Where the lead leaves a model servo, a pull of 20 N must stay in the wall and not reach the solder joints. The lead also gets bent sharply here by users.

Datum: outer face of the end wall, on the lead's axis, x into the case, mm.

- Lead: three Ø1.3 cores side by side, 3.9 × 1.3 overall, threaded through before soldering. Adhesive may be added.
- Wall: up to 1.2 thick, with an opening 6 wide and 2.7 high. A seam splits it at mid-height, and the two halves close on the part during assembly.
- Outside, 7 is free beyond the wall, below the mounting frame.
- Inside, 3 is free behind the wall.
- One per servo, 50,000 a year.

The part has to bend with the lead and also grip it, so it is moulded in soft TPU. Its neck is 6 × 3.2 mm. The closing case squeezes it by 0.5 mm in height, which holds it in the wall and presses it on the cores.

An inner flange of 7.4 × 4.4 mm overlaps the opening on all sides and takes the pull. Outside, a 7 × 4.4 mm collar stands 1.1 mm off the wall and keeps the part from being pushed in further than that.

The passage is as wide as the lead in the neck. Two pairs of ribs there stand 0.25 mm into it from above and below and bite into the insulation. Toward the outside it widens to 4.3 × 1.7 mm, which gives room for adhesive and keeps the edge off the cores.

The nose tapers to 5.3 × 2.7 mm at 6.1 mm from the wall, so it grows softer toward its end. The 20 N pull is still to be tested.

The part in FreeCAD (millimetres):

```python
"""Strain relief. Its origin lies on the outside of the end wall, on the axis of the lead."""

import math

import FreeCAD as App
import Part
from FreeCAD import Vector

LIP_PLAY = 0.05
MIDDLE_WALL = 1.2
NECK, COLLAR, NOSE, INNER_FLANGE = (6, 3.2), (7, 4.4), (5.3, 2.7), (7.4, 4.4)
COLLAR_FROM, COLLAR_TO, RELIEF_L, INNER_FLANGE_T, RELIEF_R = 1.1, 2.1, 6.1, 1, 0.4
MOUTH = (4.3, 1.7)  # it narrows to the size of the lead
PINCH_XS, PINCH_H, PINCH_LAND = (0.1, 1.1), 0.25, 0.3  # two pairs of ribs in the neck bite into the lead
CORE_D = 1.3
RELIEF_INSIDE = MIDDLE_WALL + LIP_PLAY + INNER_FLANGE_T


def rounded_rectangle(size, x):
    """A wire square to the lead, with its corners rounded."""
    y, z = size[0] / 2, size[1] / 2
    r = RELIEF_R
    m = r * (1 - math.sqrt(0.5))  # from the sides to the middle of a corner's arc
    edges = [
        Part.LineSegment(Vector(x, -y + r, -z), Vector(x, y - r, -z)),
        Part.Arc(Vector(x, y - r, -z), Vector(x, y - m, -z + m), Vector(x, y, -z + r)),
        Part.LineSegment(Vector(x, y, -z + r), Vector(x, y, z - r)),
        Part.Arc(Vector(x, y, z - r), Vector(x, y - m, z - m), Vector(x, y - r, z)),
        Part.LineSegment(Vector(x, y - r, z), Vector(x, -y + r, z)),
        Part.Arc(Vector(x, -y + r, z), Vector(x, -y + m, z - m), Vector(x, -y, z - r)),
        Part.LineSegment(Vector(x, -y, z - r), Vector(x, -y, -z + r)),
        Part.Arc(Vector(x, -y, -z + r), Vector(x, -y + m, -z + m), Vector(x, -y + r, -z)),
    ]
    return Part.Wire([e.toShape() for e in edges])


def rounded_bar(size, x0, x1):
    """A bar along the lead from x0 to x1."""
    return Part.Face(rounded_rectangle(size, x0)).extrude(Vector(x1 - x0, 0, 0))


def relief_passage():
    """A funnel from the nose to the neck, where the ribs stand in it from above and below."""
    lead = (3 * CORE_D, CORE_D)
    funnel = Part.makeLoft([rounded_rectangle(MOUTH, -RELIEF_L), rounded_rectangle(lead, -COLLAR_FROM)], True, True)
    passage = funnel.fuse(rounded_bar(lead, -COLLAR_FROM, RELIEF_INSIDE))
    ribs = []
    for x in PINCH_XS:
        for side in (-1, 1):
            base, top = side * CORE_D / 2, side * (CORE_D / 2 - PINCH_H)
            foot, land = PINCH_LAND / 2 + PINCH_H, PINCH_LAND / 2
            profile = Part.makePolygon([
                Vector(x - foot, -lead[0], base),
                Vector(x + foot, -lead[0], base),
                Vector(x + land, -lead[0], top),
                Vector(x - land, -lead[0], top),
                Vector(x - foot, -lead[0], base),
            ])
            ribs.append(Part.Face(profile).extrude(Vector(0, 2 * lead[0], 0)))
    return passage.cut(ribs)


collar = rounded_bar(COLLAR, -COLLAR_TO, -COLLAR_FROM)
neck = rounded_bar(NECK, -COLLAR_FROM, RELIEF_INSIDE)
inner_flange = rounded_bar(INNER_FLANGE, RELIEF_INSIDE - INNER_FLANGE_T, RELIEF_INSIDE)
nose = Part.makeLoft([
    rounded_rectangle((COLLAR[0] - RELIEF_R, COLLAR[1] - RELIEF_R), -COLLAR_TO),
    rounded_rectangle(NOSE, -RELIEF_L),
], True, True)

relief = collar.multiFuse([neck, inner_flange, nose]).removeSplitter()
result = relief.cut(relief_passage()).removeSplitter()
Part.show(result)
```
